Each sprung wheel arm of a small carrier has a coil spring on its nose. An upright through the middle of that spring ties the cap above it to the base plate. We need that upright, 600 a year, for dry indoor use.

Heights are from the plate's top face.
- Base plate: 2.5 mm thick, with a 6.6 mm hole for an M6 x 12 screw from below.
- Cap: its socket has a 10.1 mm bore, 17.5 mm deep, and its floor must sit at 76 mm. An M6 screw comes down through it and reaches 10 mm past that floor.
- A rubber stop sleeve, 10 mm bore and 19 mm long, sits round the foot.
- The arm has a 13 mm hole round the upright. As it swings, the hole shifts up to 0.6 mm fore and aft, and they must not touch.
- Pull between cap and plate: up to 420 N.

Socket and sleeve call for a 10 mm bar, and in the arm's 13 mm hole that leaves 1.5 mm all round, or 0.9 mm at full swing. The length is 76 mm, because the cap's floor rests on the end face.

I turn it from free-cutting steel, which suits a plain bar with two tapped ends, and zinc it. Both ends are the same, so it can't be fitted upside down: M6 tapped 15 mm deep in a hole drilled 19 mm. The screws reach 9.5 and 10 mm in, so neither bottoms. Drilling right through would only add work, and the middle stays solid.

Round the thread there is π/4 × (10² − 6²) = 50 mm² of steel. At 420 N that is 8 MPa, so strength decides nothing here. The 0.5 mm chamfers lead the post into the sleeve and the socket.

CAD program (build123d, mm):

```python
"""Guide post."""

import math
from build123d import *

POST_D, POST_L, POST_TAP, POST_DRILL = 10, 76, 15, 19


def rounded(points, plane=Plane.XY):
    """A face through corners (x, y) or (x, y, radius)."""
    if sum(a[0] * b[1] - b[0] * a[1] for a, b in zip(points, points[1:] + points[:1])) < 0:
        points = points[::-1]
    with BuildSketch(plane) as face:
        Polygon(*[p[:2] for p in points], align=None)
        for x, y, radius in [p for p in points if len(p) > 2]:
            fillet(face.vertices().sort_by_distance((x, y, 0))[0], radius)
    return face.sketch


def turned(profile):
    """The half section of a round piece, from corners (diameter, z)."""
    return rounded([(d / 2, z) for d, z in profile], Plane.XZ)


tip = 2.5 / math.tan(math.radians(59))
half = [(0, POST_DRILL + tip), (5, POST_DRILL), (5, POST_TAP), (6, POST_TAP), (6, 0), (POST_D - 1, 0), (POST_D, 0.5)]  # M6
with BuildPart() as post:
    revolve(turned(half + [(d, POST_L - z) for d, z in half[::-1]]), Axis.Z)

result = post.part
```
